Four blue LEDs inside a toy drone must appear as one glowing band on its flank. The band fills a notch in a curved wall: from the arc's centre, the wall runs from radius 24 to 25 mm, and the notch spans 36° to each side. Heights are from the floor. The notch's bottom is at 13.5 and it is open above until a deck comes down, whose edge lies at 17.1 over the notch and at 16.5 on the wall beside it. A rib backs the middle at radius 25.3, one more stands on each side at radius 26.35, 37 to 39° from the middle, and the LEDs stand 4 to 7 mm behind. The piece is dropped in from above and must not fall out or be pushed in by a finger. Moulds open straight; the factory needs 400,000 a year.

Clear plastic would show four bright dots, so the band is moulded in light-scattering PC, which also stands up to fingers. It is an arc 1.2 mm thick, from radius 24.0 to 25.2, flush with the wall outside and 0.1 mm clear of the rib that backs it.

It reaches up to height 17.0, which leaves 0.1 mm under the deck's edge. Each end stops a quarter of a degree short of the notch, so that it drops in freely.

A lug at each end reaches on to 41°, behind the wall, and keeps the band from falling outward. Its back, at radius 26.3, stands 0.05 mm before the rib there, which keeps a finger from pushing that end in. The lugs end at height 16.5, level with the wall's top. The deck's edge over the band traps it without screws or glue. The front face leans by 0.08 mm over its height, for release from a mould that opens straight.

CAD program (build123d, mm):

```python
"""Side diffuser. An arc about its own z axis, with a lug at each end that stands behind the frame's wall."""

import math
from build123d import *

PLAY = 0.1  # a side, between mouldings that locate each other
Z_SEAM = 16.5  # the wall's top, where the deck meets it
ARCH_R = 24
BAND_WALL = 1.2
Z_SIDE_BAND, Z_SIDE_BAND_TOP, SIDE_BAND_ANGLE, SIDE_LUG_ANGLE = 13.5, 17.1, 36, 41


def polar(r, degrees):
    return r * math.cos(math.radians(degrees)), r * math.sin(math.radians(degrees))


def sector(r0, r1, a, b, z):
    """A flat piece of a ring about the z axis."""
    mid = (a + b) / 2
    at = lambda r, angle: (*polar(r, angle), z)
    return Face(Wire([Edge.make_line(at(r0, a), at(r1, a)), Edge.make_three_point_arc(at(r1, a), at(r1, mid), at(r1, b)),
                      Edge.make_line(at(r1, b), at(r0, b)), Edge.make_three_point_arc(at(r0, b), at(r0, mid), at(r0, a))]))


back, high = ARCH_R + BAND_WALL, Z_SEAM - Z_SIDE_BAND - 0.7
with BuildPart() as band:
    loft([sector(ARCH_R + lean, back, 0.25 - SIDE_BAND_ANGLE, SIDE_BAND_ANGLE - 0.25, z) for z, lean in ((Z_SIDE_BAND, 0.08), (Z_SIDE_BAND_TOP - PLAY, 0))])
    for a0, a1 in ((SIDE_BAND_ANGLE - 5, SIDE_LUG_ANGLE), (-SIDE_LUG_ANGLE, 5 - SIDE_BAND_ANGLE)):
        extrude(sector(back + 0.1, back + 1.1, a0, a1, Z_SEAM), high, dir=(0, 0, -1))
        extrude(sector(back - 0.5, back + 0.5, max(a0, 0.4 - SIDE_BAND_ANGLE), min(a1, SIDE_BAND_ANGLE - 0.4), Z_SEAM), high, dir=(0, 0, -1))

result = band.part
```
